Each of an orthosis's two finger tendons, a chain of pinned links, ends in a base that slides across the hand onto a plate and comes off by hand.

Datum: middle of the plate's rail, level with its base.
- Rail: dovetail across the hand, neck 5.4, top 8.4, height 2.7, 16 mm long, with an end shoulder and a detent pit 3.5 mm off its middle. Hard lands lie 8.5 mm before and behind.
- First link: 2.5 mm pin 23 mm ahead and 4.1 mm up; fork 9.9 mm wide; swings from 3° back to 26° forward.
- Push-pull core, 1.5 mm: enters 4.6 mm behind at 14.1 mm up, leaves above the pin at 15.1 mm up.
- Two spring strands, 1.5 mm, 7.5 mm above the pin, 4 mm each side.
- Lead housing: spigot 10.4 high x 11.4 wide x 8 long, centre 11.5 mm up, from a face 13 mm behind. A 2 mm countersunk screw from above holds it, 8.5 mm behind the datum and 3.7 mm to the detent pit's side.
- A knitted sock's cuff grips the front.
- Side load 28 N, 114 mm beyond the pin. Removal at most 20 N. 200 a year.

A curved bore, a dovetail and a spring catch in one small block would need a costly tool with several slides. Sintered PA12 makes them together and is springy enough for the catch. Only the pin hole is drilled, to 2.45 mm, for a press fit.

The block is 27 x 19 x 16 mm, as wide as the rail is long. Its groove has 0.15 mm of play and a flared mouth.

The catch is a tongue in the groove's roof, 6 mm wide and 1.6 mm thick, with its detent 10 mm from the root. That gives about 10 N/mm, and it lifts 0.85 mm over the rail. With the detent's 45° flank the clip pulls off at about 15 N, so a side load away from the shoulder may unclip it.

The hinge tongue is 9.5 mm wide. The side load gives 28 x 114 / (4.55 x 9.5² / 6) = 47 MPa at the pin hole, just below PA12's 48, with next to nothing in hand. A shallow groove holds the cuff.

The model, in CadQuery:

```python
"""Clip. The origin lies 14 mm ahead of the middle of the rail, level with its base; x points ahead, y up and z across the hand."""

import math
import cadquery as cq

FIRST_PIN, PITCH, PIN_Y = 9, 13.5, 4.1
BENDS = {"A": (20, 17, 12, 8, 5, 5, 8, 16), "B": (20, 20, 12, 5, 4, 5, 8, 13)}  # degrees at each pin, in a grip
LEVERS = {"A": (11, 9.6, 7.6, 5.6, 3.7, 2.3, 2, 2.6), "B": (11, 9.8, 6.8, 3.9, 2.3, 2, 2, 2.6)}  # the core above each pin
SHUT_BENDS = {"A": (26, 22, 15.5, 10.5, 7, 15, 12, 22), "B": (26, 26, 17, 10, 10, 11, 13, 17)}  # degrees at which the tongues stop the links
DEPTH = 18
WIDTH, CORNER, CLOTH = 15, 3, 0.5
TONGUES = (9.5, 9, 8.5, 8, 7.5, 7, 6.5, 6)  # widths, for 28 N sideways on the nose; each is too wide for the next fork, so the links go together in one order only
EYE_R, TONGUE_REACH = 3.5, 7.3  # round the pin, and past it
DOWEL_TIGHT = 2.45
CUFF_L, CUFF_GROOVE = 3, 0.6
CHANNEL_D = 2
STRAND_Y = 7.5
STRAND_Z = 4
PLAY, SLIDING_PLAY = 0.2, 0.3  # a side, between printed pieces that are pushed together, and that move
CLIP_L, CLIP_H = 27, 19
CLIP_W = 16
DOVETAIL_X, DOVETAIL_NECK, DOVETAIL_TOP, DOVETAIL_H = -14, 5.4, 8.4, 2.7
DOVETAIL_PLAY = 0.15
RAIL_LEAD_IN = 0.6
CATCH_W, CATCH_T, CATCH_L, CATCH_SLIT, DETENT_Z, DETENT_H = 6, 1.6, 13, 0.6, -3.5, 1  # the clip goes on with 12 N and comes off with 20 at most
CATCH_ROOM = 1.5  # over the catch, whose tip rises further than its detent
SPIGOT_L, SPIGOT_H, SPIGOT_W, SPIGOT_Y = 8, 10.4, 11.4, 11.3
LOCK_SCREW = (-22.5, CLIP_H, -3.7)
INLET, INLET_L = cq.Location((-69, 3.4, 0), (0, 0, 1), 12), 51.5  # the lead's seat in its housing, with x along the core, and the way from there into the clip


def tendon_section(inset, x=0, depth=DEPTH):
    """The tendon's outline across x, in the clip's frame."""
    outline = cq.Sketch().rect(depth - 2 * inset, WIDTH - 2 * inset).vertices().fillet(CORNER - inset)
    return cq.Workplane("YZ", origin=(x, depth / 2, 0)).placeSketch(outline)


def tendon_body(tendon, inset):
    """The finger section as one solid from the clip to the middle of the first link, with an arc over the pin."""
    bend = BENDS[tendon][0]
    start = FIRST_PIN - PITCH / 2
    centre = PIN_Y - PITCH / 2 / math.tan(math.radians(bend / 2)) - DEPTH / 2  # from the middle of the section
    arc = tendon_section(inset, start).revolve(bend, (centre, 0, 0), (centre, -1, 0))
    return tendon_section(inset).extrude(start).union(arc)


def cuff():
    core = tendon_section(CLOTH + CUFF_GROOVE, depth=DEPTH + CUFF_GROOVE / 2).extrude(CUFF_L)
    return tendon_section(CLOTH / 2).extrude(CUFF_L).cut(core)


def tongue(tendon, k):
    shut = math.radians(SHUT_BENDS[tendon][k])
    heel, toe = [
        (x * math.cos(shut) + EYE_R * math.sin(shut), EYE_R * math.cos(shut) - x * math.sin(shut))
        for x in (0, TONGUE_REACH)
    ]
    reach = (
        cq.Workplane("XY")
        .transformed(rotate=(0, 0, 180))
        .circle(TONGUE_REACH)
        .extrude(TONGUES[k] / 2, both=True)
    )
    return (
        cq.Workplane("XY")
        .polyline([(-1, -EYE_R), (0, -EYE_R), (toe[0], 0.5 - EYE_R), toe, heel, (0, EYE_R), (-1, EYE_R)])
        .close()
        .extrude(TONGUES[k] / 2, both=True)
        .intersect(reach)
        .edges("%CIRCLE")
        .chamfer(0.4)
    )


def cheek_room(k):
    """Room on both sides of a tongue for the next fork, and the pin's hole."""
    slot_w = 2 * (EYE_R + SLIDING_PLAY)
    return (
        cq.Workplane("XY")
        .center(0, -EYE_R)
        .slot2D(2 * EYE_R + slot_w, slot_w, 90)
        .extrude(WIDTH, both=True)
        .cut(cq.Workplane("XY").box(2 * DEPTH, 2 * DEPTH, TONGUES[k]))
        .union(cq.Workplane("XY").circle(DOWEL_TIGHT / 2).extrude(WIDTH / 2, both=True))
    )


def bore_mouth(start, along):
    """To thread a core or strand by; it stands 1 mm before its face."""
    return cq.Workplane(obj=cq.Solid.makeCone(CHANNEL_D / 2 + 0.7, CHANNEL_D / 2 - 0.3, 3, cq.Vector(start), cq.Vector(along)))


def core_way(start, end, rise):
    """The core's bore is arched, half way between its straight and its curled shape."""
    start, end = cq.Vector(start), cq.Vector(end)
    past = (end - start).normalized()
    start, end = start - past, end + past
    top = (start + end) * 0.5 + cq.Vector(-past.y, past.x, 0) * rise
    path = cq.Workplane("XY").moveTo(start.x, start.y).threePointArc((top.x, top.y), (end.x, end.y))
    along = path.val().tangentAt(0)
    bore = cq.Workplane(cq.Plane(origin=start, normal=along)).circle(CHANNEL_D / 2).sweep(path)
    return bore.union(bore_mouth(start, along))


def strand_ways(x):
    """The spring strands' bores, from a face at x onward."""
    y = PIN_Y + STRAND_Y
    bores = (
        cq.Workplane("YZ", origin=(x - 1, y, 0))
        .pushPoints([(0, -STRAND_Z), (0, STRAND_Z)])
        .circle(CHANNEL_D / 2)
        .extrude(CLIP_L + FIRST_PIN)
    )
    for side in (-1, 1):
        bores = bores.union(bore_mouth((x - 1, y, side * STRAND_Z), (1, 0, 0)))
    return bores


def dovetail(z, grow):
    neck, top, brow = DOVETAIL_NECK / 2 + grow, DOVETAIL_TOP / 2 + grow, DOVETAIL_H - 0.3
    points = [(-neck, -10), (neck, -10), (neck, 0), (top, brow), (top, DOVETAIL_H + grow), (-top, DOVETAIL_H + grow), (-top, brow), (-neck, 0)]
    return cq.Wire.makePolygon([cq.Vector(DOVETAIL_X + x, y, z) for x, y in points], close=True)


def detent():
    """The cone under the clip's catch; its flank stands at 45 degrees."""
    tip = cq.Vector(DOVETAIL_X, DOVETAIL_H + DOVETAIL_PLAY - DETENT_H, DETENT_Z)
    return cq.Workplane(obj=cq.Solid.makeCone(0.8, 0.8 + DETENT_H, DETENT_H, tip, cq.Vector(0, 1, 0)))


# the nose carries the first link and the sleeve
clip = (
    cq.Workplane("XY", origin=(0, PIN_Y - EYE_R, 0))
    .box(FIRST_PIN, DEPTH, CLIP_W, centered=(False, False, True))
    .intersect(tendon_body("A", CLOTH))
    .cut(cuff())
    .union(tongue("A", 0).translate((FIRST_PIN, PIN_Y, 0)))
    .cut(cheek_room(0).translate((FIRST_PIN, PIN_Y, 0)))
)

block = (
    cq.Workplane("XY", origin=(-CLIP_L / 2, CLIP_H / 2, 0))
    .box(CLIP_L, CLIP_H, CLIP_W)
    .edges("|X")
    .edges(">Y")
    .chamfer(1.6)
    .edges("|X")
    .fillet(0.5)
)
clip = clip.union(block)

for side in (-1, 1):  # the front lower corners clear the knuckles
    corner = (
        cq.Workplane("XY", origin=(0, 0, side * (WIDTH / 2 - 1)))
        .polyline([(-3, -0.5), (0.5, -0.5), (0.5, 2.5)])
        .close()
        .extrude(side * 4)
    )
    clip = clip.cut(corner)

mouth = [(CLIP_W / 2 - RAIL_LEAD_IN, DOVETAIL_PLAY), (CLIP_W / 2, DOVETAIL_PLAY + RAIL_LEAD_IN)]
groove = cq.Solid.makeLoft([dovetail(side * z, grow) for side in (-1, 1) for z, grow in mouth[::side]], True)
clip = clip.cut(cq.Workplane(obj=groove))

# a catch springs in the groove's roof
roof = DOVETAIL_H + DOVETAIL_PLAY
catch_room = cq.Workplane("XY", origin=(DOVETAIL_X, roof, (CATCH_L - CLIP_W) / 2)).box(
    CATCH_W + 2 * CATCH_SLIT, CATCH_T + CATCH_ROOM, CLIP_W, centered=(True, False, True)
)
catch = cq.Workplane("XY", origin=(DOVETAIL_X, roof, 0)).box(CATCH_W, CATCH_T, CATCH_L, centered=(True, False, True))
clip = clip.cut(catch_room).union(catch).union(detent())

spigot_room = (
    cq.Workplane("YZ", origin=(-CLIP_L, SPIGOT_Y, 0))
    .placeSketch(cq.Sketch().rect(SPIGOT_H + 2 * PLAY, SPIGOT_W + 2 * PLAY).vertices().fillet(1))
    .extrude(SPIGOT_L + PLAY)
)
inlet_end = (INLET * cq.Location((INLET_L, 0, 0))).toTuple()[0]
clip = (
    clip.cut(spigot_room)
    .cut(core_way(inlet_end, (FIRST_PIN, PIN_Y + LEVERS["A"][0], 0), 0.9))
    .cut(strand_ways(SPIGOT_L + PLAY - CLIP_L))
    .copyWorkplane(cq.Workplane("ZX", origin=LOCK_SCREW))
    .cskHole(2 * 1.15, 2 * 2, 90, depth=4)
)

result = clip
```
